In a hospital robot's cabinet, the front half of a false ceiling has to keep boxes and fingers away from the latch and wiring above it, and must come out for service; 100 are needed a year. With x measured forward from the cabinet's middle and y from its centreline toward the closed long side, the space ends at the front wall (x = 398), the long wall (y = 268) and a rail over the doors (y = -231), and a matching rear half begins at x = 0. Upright bars fill the corners from (388, -222) and from (356, 258) outward; a latch bolt, 10 x 10 mm, drops through at (60, -218), and a cable duct 40 mm wide and 24 mm deep, with 1 mm brims to 64 mm, climbs the front wall at y = -100. Four posts with M5 threads end at x = 20 and 340, y = -145 and 200; boxes may bump it, and it is wiped with disinfectant.

A flat sheet is enough here, because four posts hold it and nothing stands on it. It is laser-cut from 1.5 mm 5052 and powder-coated for wiping. At 396 x 497 mm it weighs about 0.8 kg.

The outline keeps 1 mm off every wall and bar, and 0.5 mm off the middle, so the two halves meet with a 1 mm gap. That is too narrow for fingers, yet the panel still drops free when its screws are out. The corners are notched round the upright bars.

The bolt gets a slot 14 mm wide and 19 mm deep from the edge, 2 mm clear on the sides where it could rub. The duct gets a 42 x 24 mm notch, with a shallow one 66 mm wide for its brims, so the panel can be taken down with the duct in place.

The four screw holes are 6.5 mm for M5, because welded posts never stand exactly where they should.

The part in build123d (millimetres):

```python
"""Front ceiling panel, its underside on z = 0. x runs rearward here, so the front wall lies at x = -398."""

from build123d import *

HALF = 270  # half the cabinet's width
CABINET_L = 800
SEAM = 1
SHEET_T = 2
DOOR_T = 1.5
DOOR_DEEP = 20
PIVOT_DEEP = 8
KEYPAD_LEAD_X = 715
BAR_T = 10
HINGE_BAR_W = 40
GASKET = 12
STOP_FACE_Y = -HALF + DOOR_DEEP + GASKET - 3  # the doors sink 3 into their gaskets
LATCH_OFF = 60
LATCH_AXIS = 13
CEILING_BOSS_XS = (20, 340)
CEILING_BOSS_YS = (-145, 200)
DUCT_W = 40
DUCT_DEEP = 24
DUCT_BRIM = 12
CABINET_PLUG_Y = -100


def rod(d, start, end, points=((0, 0),), plane=Plane.XY, mode=Mode.ADD):
    """Cylinders square to a plane, between two heights over it."""
    with Locations([plane.location * Pos(u, v, (start + end) / 2) for u, v in points]):
        Cylinder(d / 2, abs(end - start), mode=mode)


def bore(d, start, end, points=((0, 0),), plane=Plane.XY):
    rod(d, start, end, points, plane, Mode.SUBTRACT)


def prism(sketch, start, end, plane=Plane.XY, mode=Mode.ADD):
    """A sketch extruded between two heights over a plane."""
    extrude(plane.offset(start) * sketch, amount=end - start, dir=plane.z_dir, mode=mode)


def window(sketch, start, end, plane=Plane.XY):
    prism(sketch, start, end, plane, Mode.SUBTRACT)


def rounded(length, width, r, *centres):
    with BuildSketch() as sketch:
        with Locations(*(centres or [(0, 0)])):
            RectangleRounded(length, width, r)
    return sketch.sketch


def obround(length, width, *centres, turn=0):
    with BuildSketch() as sketch:
        with Locations(*(centres or [(0, 0)])):
            SlotOverall(length, width, rotation=turn)
    return sketch.sketch


def outline(*corners):
    """A polygon of (x, y) or, where the corner is rounded, (x, y, radius)."""
    with BuildSketch() as sketch:
        with BuildLine():
            Polyline([c[:2] for c in corners], close=True)
        make_face()
        for x, y, r in (c for c in corners if len(c) == 3):
            fillet(sketch.vertices().sort_by_distance((x, y, 0))[0], r)
    return sketch.sketch


INSIDE_HALF = CABINET_L / 2 - SHEET_T


def ceiling_bosses(end):
    return [(end * x, y) for x in CEILING_BOSS_XS for y in CEILING_BOSS_YS]


end = -1

wall, front, back = INSIDE_HALF - SEAM, STOP_FACE_Y + BAR_T + SEAM, HALF - SHEET_T - SEAM
hinge_bar, wall_bar = (wall - BAR_T, PIVOT_DEEP + HINGE_BAR_W + SEAM - HALF), (wall - SHEET_T - HINGE_BAR_W, back - BAR_T)
corners = [(SEAM / 2, front), (hinge_bar[0], front), hinge_bar, (wall, hinge_bar[1]), (wall, wall_bar[1]), wall_bar, (wall_bar[0], back), (SEAM / 2, back)]
with BuildPart() as panel:
    prism(outline(*[(end * x, y) for x, y in corners[::end]]), 0, DOOR_T)
    window(rounded(14, 2 * (LATCH_AXIS + 6), 2, (end * LATCH_OFF, front)), 0, DOOR_T)  # latch bolt
    if end < 0:
        window(rounded(2 * DUCT_DEEP, DUCT_W + 2 * SEAM, 2, (-wall, CABINET_PLUG_Y)), 0, DOOR_T)
        window(rounded(4, DUCT_W + 2 * (DUCT_BRIM + SEAM), 0.5, (-wall, CABINET_PLUG_Y)), 0, DOOR_T)
    else:
        window(obround(36, 16, (KEYPAD_LEAD_X - CABINET_L / 2, front), turn=90), 0, DOOR_T)
    bore(6.5, 0, DOOR_T, ceiling_bosses(end))

result = panel.part
```
